A small motor needs its pinion. Measure heights from the motor's front face.

The shaft is 1 mm in diameter and ends at 2.7 mm; a pilot takes up the first 0.5 mm. The motor runs at 29,000 rpm in both directions and stalls at 2.6 mN m. The pinion drives a plastic wheel of 62 teeth, module 0.2, 20° pressure angle, profile shift +0.07. That wheel's axis is 7.2 mm away, its teeth lie between 1.25 and 2.15 mm, and it should turn at about 4,200 rpm. Motor and pinion go in together through a hole 3 mm wide, which has a ceiling at 3.3 mm. The train is greased. We build 200,000 a year.

29,000 to 4,200 rpm against 62 teeth gives 9 teeth. Standard centres would be 7.1 mm; a profile shift of +0.45 fills the 7.2 mm and thickens the roots of so small a pinion. The tip is 2.34 mm, which passes the 3 mm hole.

Between the 1 mm shaft and the 1.5 mm tooth root only 0.25 mm of metal is left. The bore is reamed to 0.985 mm, so pressing it on stretches that ring by 1.5 %. Brass yields and keeps its grip, where a brittle material would crack and a plastic would creep loose.

Drawn pinion wire already has the teeth, so each piece is only faced, drilled, reamed and parted. At 1.8 mm long it covers the 0.9 mm wheel with room at both ends, and doubles the length of the press fit.

CAD program (build123d, mm):

```python
"""Motor pinion. z = 0 is its lower end, 0.9 mm above the motor's front face; its upper end is flush with the shaft's."""

from collections import namedtuple
from math import acos, cos, pi, radians, sin, tan
from build123d import *

Gear = namedtuple("Gear", "module teeth shift tip root foot")  # the last three are diameters; the round root ends at the foot
MOTOR_PINION = Gear(0.2, 9, 0.45, 2.34, 1.5, 1.66)
PRESSURE_ANGLE, BACKLASH = 20, 0.02  # the backlash comes off the teeth of each gear
PINION_H = 1.8
PINION_BORE = 0.985


def polar(r, angle):
    return (r * cos(angle), r * sin(angle))


def gear_outline(gear, gap_first=False):
    """Involute teeth with round roots. A tooth points along +x; with gap_first, a gap faces -x instead."""
    module, teeth, shift = gear.module, gear.teeth, gear.shift
    alpha, pitch = radians(PRESSURE_ANGLE), 2 * pi / teeth
    base, root, foot, tip = module * teeth / 2 * cos(alpha), gear.root / 2, gear.foot / 2, gear.tip / 2
    start = max(base, foot)
    at_base = (pi / 2 + 2 * shift * tan(alpha) - BACKLASH / module) / teeth + tan(alpha) - alpha
    flank = [(r, at_base - tan(acos(base / r)) + acos(base / r)) for r in (start, (start + tip) / 2, tip)]
    with BuildSketch(mode=Mode.PRIVATE) as outline:
        with BuildLine():
            for k in range(teeth):
                a = k * pitch + (pi + pitch / 2 if gap_first else 0)
                rising, falling = ([polar(r, a + side * half) for r, half in flank] for side in (-1, 1))
                ThreePointArc(rising)
                Line(rising[-1], falling[-1])
                ThreePointArc(falling)
                if start > foot:
                    Line(rising[0], polar(foot, a - flank[0][1]))
                    Line(falling[0], polar(foot, a + flank[0][1]))
                ThreePointArc(polar(foot, a + flank[0][1]), polar(root, a + pitch / 2), polar(foot, a + pitch - flank[0][1]))
        make_face()
    return outline.sketch


with BuildPart() as pinion:
    extrude(gear_outline(MOTOR_PINION, gap_first=True), amount=PINION_H)
    Hole(PINION_BORE / 2)

result = pinion.part
```
